- Covers the wiring in a floodlight's LED chamber and carries twelve reflector cups.
- Datum: the chamber's centre, seen from the front.
- Chamber: 230 x 194 mm at its mouth, corners cut by 14 mm, walls closing in by 2° with depth. The mask rests 7 mm below the mouth, and a window lies 0.5 mm above the mouth.
- Cups: mouth 34 mm, with a 37 mm flange glued on from behind. Centres at x = ±26.5 and ±79.5 mm with y = ±75 mm, and at x = ±94.5 mm with y = ±28 mm.
- Bosses: four, with M3 threads, at x = ±68 mm, y = ±52 mm.
- Load: only the cups' weight and bumps. Warm, dry and sealed.
- 4,000 a year.

This is a flat plate full of holes, so it is laser cut from 1 mm 5052-H32 sheet; nothing on it needs forming. It is anodised afterwards, since paint would only add thickness at the cups.

The outline is 228 x 192 mm with rounded corners. At 7 mm depth the drafted walls have closed in by about 0.25 mm a side, which leaves about 0.75 mm of clearance. The twelve openings are 34.5 mm, so the cups' mouths pass with 0.25 mm all round while their flanges catch behind.

The narrowest web is beside the outer cups: 114 - 94.5 - 17.25 = 2.25 mm, more than twice the sheet's thickness, so it cuts cleanly. Four 3.6 mm holes take the M3 screws.

CAD program (CadQuery, mm):

```python
"""Mask."""

from math import sqrt
import cadquery as cq

ROOM_W = 230
ROOM_H = 194
ROOM_CUT = 14
LED_X, LED_Y, LED_PITCH, LED_SIDE_PITCH = 94.5, 75, 53, 56
MASK_T = 1
MASK_X = 68
MASK_Y = 52
CUP_D = 34
SIDES = (-1, 1)
MASK_SPOTS = [(s * MASK_X, t * MASK_Y) for s in SIDES for t in SIDES]


def octagon(width, height, cut, grow=0):
    """A rectangle with cut corners, grown evenly all round."""
    x, y, c = width / 2 + grow, height / 2 + grow, cut + (2 - sqrt(2)) * grow
    points = [(x, y - c), (x - c, y), (c - x, y), (-x, y - c), (-x, c - y), (c - x, -y), (x - c, -y), (x, c - y)]
    return cq.Workplane("XY").polyline(points).close()


mask = (
    octagon(ROOM_W, ROOM_H, ROOM_CUT, -1)
    .extrude(MASK_T)
    .edges("|Z")
    .fillet(10)
    .faces(">Z")
    .workplane(origin=(0, 0, 0))
    .tag("top")
    .rarray(LED_PITCH, 2 * LED_Y, 4, 2)
    .hole(CUP_D + 0.5)
    .workplaneFromTagged("top")
    .rarray(2 * LED_X, LED_SIDE_PITCH, 2, 2)
    .hole(CUP_D + 0.5)
    .workplaneFromTagged("top")
    .pushPoints(MASK_SPOTS)
    .hole(2 * 1.8)
)

result = mask
```
